- Output of a hollow robot joint: takes torque from a strain wave reducer's cup and passes it to the next link. 280 N m mean, 480 peak.
- Datum: joint axis; heights from the joint's plane.
- Cup: boss 52 mm across, face at 3, eight M8 x 12 from inside on a 40 mm circle, 7.5 mm left for thread. Its thin diaphragm lies at 0.3.
- Bearing's inner ring: 83 bore, 98 outside, face at 0.5, sixteen M4 threads and two 4 mm dowel slots on a 90 mm circle.
- Link: bears at height 4 on the same screws and dowels; recess 80.1 mm across, 7.5 deep, with a 40 mm window.
- Sixteen M4 cap screws on a 109 mm circle, below, must stay reachable. Joint diameter 118.
- A 20 mm cable tube ends at 8; a 20 mm rubber cable grip, 4 thick, sits above it.
- 500 a year.

At peak each M8 carries 480 / (8 x 0.020) = 3 kN across its axis, and it has only 7.5 mm of thread, less than its diameter. Steel C45 holds a screw at that depth; aluminium would want nearly twice as much. The piece is round throughout, so it is turned and then drilled in a jig.

- The middle is 8 mm thick, for the M8 threads. A 52.04 mm recess takes the cup's boss, and a relief clears the diaphragm by 1 mm.
- A thin lip reaches down round the 98 mm bearing ring and centres the flange.
- The 3.5 mm rim is clamped between ring and link. Two reamed holes hold the dowels.
- Sixteen 7.3 mm holes in the rim let a key and the joint's fixing screws through.
- The 79.96 mm spigot is 7 mm high, so it stops 0.5 short of the recess floor.
- A 30 mm crown on top holds the cable grip, with a funnel above it.

The part in build123d (millimetres):

```python
"""Column output flange."""

import math
from collections import namedtuple
from dataclasses import dataclass
from build123d import *

PLAY = 0.04  # on the diameter of a pilot
TIGHT, FIRM = 0.02, 0.04  # on the diameter of a bearing's seat or a press fit that is also clamped, and of one that holds alone
SNUG = 0.01
LEAD_IN = 0.4
UP, DOWN = (0, 0, 1), (0, 0, -1)


def polar(radius, degrees):
    return radius * math.cos(math.radians(degrees)), radius * math.sin(math.radians(degrees))


def circle_of(diameter, count, first=0):
    return [polar(diameter / 2, first + 360 * k / count) for k in range(count)]


def outline(points):
    """A face from corners (x, y) or (x, y, corner radius)."""
    edges, ends = [], []
    for before, here, after in zip(points[-1:] + points[:-1], points, points[1:] + points[:1]):
        p = Vector(*here[:2])
        if len(here) < 3 or not here[2]:
            ends.append((p, p))
            continue
        a, b = (Vector(*before[:2]) - p).normalized(), (Vector(*after[:2]) - p).normalized()
        half = math.acos(a.dot(b)) / 2
        ends.append((p + a * here[2] / math.tan(half), p + b * here[2] / math.tan(half)))
        edges.append(Edge.make_three_point_arc(ends[-1][0], p + (a + b).normalized() * (here[2] / math.sin(half) - here[2]), ends[-1][1]))
    edges += [Edge.make_line(a[1], b[0]) for a, b in zip(ends, ends[1:] + ends[:1]) if (a[1] - b[0]).length > 1e-6]
    face = Face(Wire.combine(edges)[0])
    return face if face.normal_at().Z > 0 else -face


def chamfered(profile):
    """The corners of a turned profile; (r, z, c) has its corner broken by c."""
    points = []
    for before, here, after in zip(profile[-1:] + profile[:-1], profile, profile[1:] + profile[:1]):
        if len(here) < 3:
            points.append(here)
            continue
        for other in (before, after):
            share = here[2] / math.dist(here[:2], other[:2])
            points.append(tuple(round(h + (o - h) * share, 4) for h, o in zip(here[:2], other[:2])))
    return points


def section_of(profile):
    """A turned profile as a sketch for revolve()."""
    return Plane.XZ * outline(chamfered(profile))


Thread = namedtuple("Thread", "pitch clear head key")
METRIC = {2: Thread(0.4, 2.4, 3.8, 1.5), 2.5: Thread(0.45, 2.9, 4.5, 2), 3: Thread(0.5, 3.4, 5.5, 2.5), 4: Thread(0.7, 4.5, 7, 3),
          5: Thread(0.8, 5.5, 8.5, 4), 6: Thread(1, 6.6, 10, 5), 8: Thread(1.25, 9, 13, 6), 10: Thread(1.5, 11, 16, 8), 12: Thread(1.75, 13.5, 18, 10)}
Bore = namedtuple("Bore", "at along d depth tap tap_depth flat through sink ream well", defaults=(0, 0, False, False, 0, False, 0))


def plain(d, at, along, depth):
    """A drilled hole through a wall of that depth."""
    return Bore(tuple(at), tuple(along), d, depth, through=True)


def clear(m, at, along, depth):
    return plain(METRIC[m].clear, at, along, depth)


def reamed(d, at, along, depth, through=True):
    """For a dowel."""
    return Bore(tuple(at), tuple(along), d, depth, through=through, ream=True)


def tapped(m, at, along, depth, through=False):
    pitch = METRIC[m].pitch
    return Bore(tuple(at), tuple(along), round(m - pitch, 2), depth if through else depth + 2 * pitch, m, depth, through=through)


def drill(holes):
    """Takes the holes out of the piece that is being built; a blind one ends in the drill's point."""
    for flat in (True, False):
        cutters = []
        for hole in (h for h in holes if h.flat == flat):
            r, point = hole.d / 2, 0 if hole.flat or hole.through else 0.3 * hole.d
            side = [(r, -0.5), (r, hole.depth)]
            if hole.tap:
                side = [(hole.tap / 2, -0.5), (hole.tap / 2, hole.tap_depth)] + ([] if hole.through else [(r, hole.tap_depth), (r, hole.depth)])
            if hole.well:  # a countersink at the foot of a wider hole
                side = [(hole.sink / 2, -0.5), (hole.sink / 2, hole.well), (r, hole.well + hole.sink / 2 - r), (r, hole.depth)]
            elif hole.sink:
                side = [(hole.sink / 2 + 0.5, -0.5), (r, hole.sink / 2 - r), (r, hole.depth)]
            cutters.append(Plane(hole.at, z_dir=hole.along) * Solid.revolve(section_of([(0, -0.5), *side, (0, hole.depth + point)]), 360, Axis.Z))
        if cutters:
            add(cutters, mode=Mode.SUBTRACT)


Bearing = namedtuple("Bearing", "name bore outside width grams")
OUTPUT_FACE = 0.5
BOARD_T = 1.6
B6700, B6703 = Bearing("thin ball bearing 6700-2RS C4 10x15x4", 10, 15, 4, 2), Bearing("thin ball bearing 6703-2RS C4 17x23x4", 17, 23, 4, 4)
B6704, B6706 = Bearing("thin ball bearing 6704-2RS C4 20x27x4", 20, 27, 4, 6), Bearing("thin ball bearing 6706-2RS C4 30x37x4", 30, 37, 4, 8)
Core = namedtuple("Core", "name main small seal key bore power signal poles")  # motor shaft's and cable tube's bearings, seal, key, the tube's bore, its insert's two bores, pole pairs of output and motor
Rear = namedtuple("Rear", "name outside brake brake_length brake_nm screws m leads")  # brake chamber and driver board
ARM_CORE = Core("Arm", B6703, B6700, (20, 26), (2, 8), 8.2, 4.2, 3.3, (25, 34))
COLUMN_CORE = Core("Column", B6706, B6704, (35, 42), (4, 12), 17, 6.2, 9, (48, 64))
SHOULDER_REAR = Rear("Shoulder", 64, 50, 14, 1.1, 57, 2, 4.5)  # through the gearing, its brake holds 1.8 times what the level arm and its load ask
LARGE_REAR = Rear("Column", 102, 84, 14, 3, 93, 3, 5)
WAVE_GAP = 1.6
SEAL_W, BEARING_SHOULDER = 4, 1  # a stock shaft seal's width, and the rings that seal, spring and rear bearing stop on
GEAR_GAP = 1.5  # over the wave generator: four times the scatter of the lengths that place it
CUP_BOSS = 52
CUP_FACE = 3
SPLINE_T = 14
CUP_SCREWS, CROWN = circle_of(40, 8, 22.5), (30, 4)  # eight M8 from inside the cup; the boss on the column's flange that holds the cable insert
OUTPUT_BORE = 83
INSERT_T, INSULATOR_T = 4, 0.5
HOUSING_DROP = 3.6  # from the motor shaft's foot to the housing's


@dataclass(frozen=True)
class Size:
    name: str
    rim: float  # of the output flange, and of the links on both sides
    gear: float  # the reducer's outside
    gear_length: float
    wave: float
    output: float  # the rigid ring, or with a cup the output bearing's inner ring
    spigot: float  # on the flange
    fixed_circle: float
    output_circle: float
    m: float  # of the screws and dowels on both circles
    count: int
    stator: float
    stator_bore: float
    stack: float
    winding: float  # at each end of the stack
    plate: float  # thickness of the front plate
    flange: float  # of the housing's flange
    rim_top: float
    spigot_top: float
    core: Core
    rear: Rear
    ratio: int
    motor_nm: float
    volts: int
    dowel_angle: float  # of the output's dowels, clear of its screws
    rated: float  # at the output: the lesser of what motor and reducer give
    peak: float
    seal_rise: float = 3  # the seal's boss reaches so far into the reducer
    cup: bool = False  # the flexspline is a cup and turns the output; otherwise it is a hat, and stands

    def __post_init__(self):
        """The stations along the axis, from the output down."""
        z = {"land": self.spigot_top if self.spigot > self.output_circle else self.rim_top, "ring_top": -self.m - 0.5, "gear_foot": -self.gear_length}
        z["crown"] = self.spigot_top + CROWN[1] * self.cup
        z["insert_top"] = z["crown"] - 2
        z["tube_top"] = z["insert_top"] - INSERT_T - 1
        z["plate_foot"] = z["gear_foot"] - self.plate
        z["seat"] = z["plate_foot"] - self.flange  # bears on the link
        z["seal_top"] = z["gear_foot"] + self.seal_rise
        z["seal_foot"] = z["seal_top"] - SEAL_W
        z["spring_top"] = z["seal_foot"] - BEARING_SHOULDER
        z["wave_foot"] = z["spring_top"] - WAVE_GAP  # the wave generator stops on the front bearing
        z["hub_foot"] = z["wave_foot"] - self.core.main.width
        z["stack_top"] = z["hub_foot"] - 1
        z["stack_foot"] = z["stack_top"] - self.stack
        z["wall_top"] = z["stack_foot"] - self.winding - 0.5
        z["wall_foot"] = z["wall_top"] - BEARING_SHOULDER - self.core.main.width
        z["brake_foot"] = z["wall_foot"] - self.rear.brake_length
        z["shaft_foot"] = z["brake_foot"] - 0.3
        z["housing_foot"] = z["shaft_foot"] - HOUSING_DROP
        z["tube_foot"] = z["housing_foot"] + 1
        z["board_foot"] = z["housing_foot"] - INSULATOR_T - BOARD_T
        z["spline_top"] = z["gear_foot"] + SPLINE_T
        z["wave_top"] = z["spline_top"] + 5 if self.cup else OUTPUT_FACE - 1
        z["nose_foot"] = z["wave_top"] - self.core.small.width
        z["shaft_top"] = z["nose_foot"] - 1
        z["body"] = self.stator + 4
        self.__dict__.update({name: round(value, 2) for name, value in z.items()})


SHOULDER = Size("Shoulder", 82, 78, 14, 48, 64, 64, 71, 56, 3, 6, 60, 36, 16, 2, 2.5, 3, 5, 15, ARM_CORE, SHOULDER_REAR, 100, 0.8, 24, 60, 60, 120)
COLUMN = Size("Column", 118, 116, 41, 80, 98, 80, 109, 90, 4, 16, 98, 62, 15, 3.5, 2, 3, 4, 11, COLUMN_CORE, LARGE_REAR, 160, 2.4, 48, 0, 280, 480, 4.6, True)
COLLAR_SCREW_Z, COLLAR_SCREW_DEPTH = 6, 8  # from the flange's rim, and into its spigot


def fixed_spots(s):
    return circle_of(s.fixed_circle, s.count, 180 / s.count)


def output_spots(s):
    return circle_of(s.output_circle, s.count, 180 / s.count)


def output_dowels(s):
    return circle_of(s.output_circle, 2, s.dowel_angle)


def radial_ways(s):
    """The screws that hold a collar on the spigot; a whole arm hangs on twelve."""
    return circle_of(2, 12, 15) if s is SHOULDER else circle_of(2, s.count)


def tube_seat(s):
    """The radius of the flange's bore, which holds the cable tube."""
    return (s.core.small.bore + SNUG - (FIRM if s.cup else TIGHT)) / 2


def flange_underside(s):
    """From the cable tube out. Over a wave generator it is hollowed, and only a rim centres it. Over a cup it takes the boss, clears the diaphragm, and is centred round the bearing."""
    tube = tube_seat(s)
    if s.cup:
        boss_r, pilot, relief, lip = (CUP_BOSS + PLAY) / 2, (s.output + PLAY) / 2, OUTPUT_FACE + 0.8, OUTPUT_FACE - 1.5
        return [(tube, CUP_FACE, 0.3), (boss_r, CUP_FACE), (boss_r, relief, 0.3), (OUTPUT_BORE / 2, relief), (OUTPUT_BORE / 2, OUTPUT_FACE), (pilot, OUTPUT_FACE), (pilot, lip, 0.3),
                (s.output / 2 + 1.4, lip), (s.output / 2 + 1.4, OUTPUT_FACE)]
    hollow, pilot, roof, lip = s.wave / 2 + 0.1, s.wave / 2 + 1 - PLAY / 2, s.wave_top + GEAR_GAP, OUTPUT_FACE - 0.8
    return [(tube, roof, 0.3), (hollow, roof), (hollow, lip), (pilot, lip, 0.3), (pilot, OUTPUT_FACE)]


def flange_profile(s):
    tube, insert, spigot, c = tube_seat(s), s.core.small.bore / 2, (s.spigot - PLAY) / 2, LEAD_IN
    crown = [(CROWN[0] / 2, s.spigot_top), (CROWN[0] / 2, s.crown, c)] * s.cup
    return [*flange_underside(s), (s.rim / 2, OUTPUT_FACE, c), (s.rim / 2, s.rim_top, c), (spigot, s.rim_top), (spigot, s.spigot_top, c), *crown,
            (insert + 3, s.crown), (insert, s.insert_top), (insert, s.tube_top + 1), (s.core.bore / 2, s.tube_top + 1), (s.core.bore / 2, s.tube_top), (tube, s.tube_top)]


def flange_holes(s):
    """The output's dowels are pressed into it, and stand out on both sides."""
    holes = [hole(s.m, (x, y, s.land), DOWN, s.land - OUTPUT_FACE) for hole, spots in ((clear, output_spots), (reamed, output_dowels)) for x, y in spots(s)]
    holes += [plain(METRIC[s.m].head + 0.3, (x, y, OUTPUT_FACE), UP, s.rim_top - OUTPUT_FACE) for x, y in fixed_spots(s)]  # the fixing screws go in through these
    if s.cup:
        holes += [tapped(8, (x, y, CUP_FACE), UP, s.spigot_top - CUP_FACE, through=True) for x, y in CUP_SCREWS]
    else:
        holes += [tapped(s.m, (x * s.spigot / 2, y * s.spigot / 2, s.rim_top + COLLAR_SCREW_Z), (-x, -y, 0), COLLAR_SCREW_DEPTH) for x, y in radial_ways(s)]
    if s is SHOULDER:  # the ring of holes round the shoulder takes a pin spanner
        holes += [Bore((x * s.rim / 2, y * s.rim / 2, (OUTPUT_FACE + s.rim_top) / 2), (-x, -y, 0), 2.8, 3) for x, y in radial_ways(s)]
    return holes


s = COLUMN
profile = flange_profile(s)
holes = flange_holes(s)
slots = ()

with BuildPart() as piece:
    revolve(section_of(profile), Axis.Z)
    drill(holes)
    for slot in slots:
        add(slot, mode=Mode.SUBTRACT)

result = piece.part
```
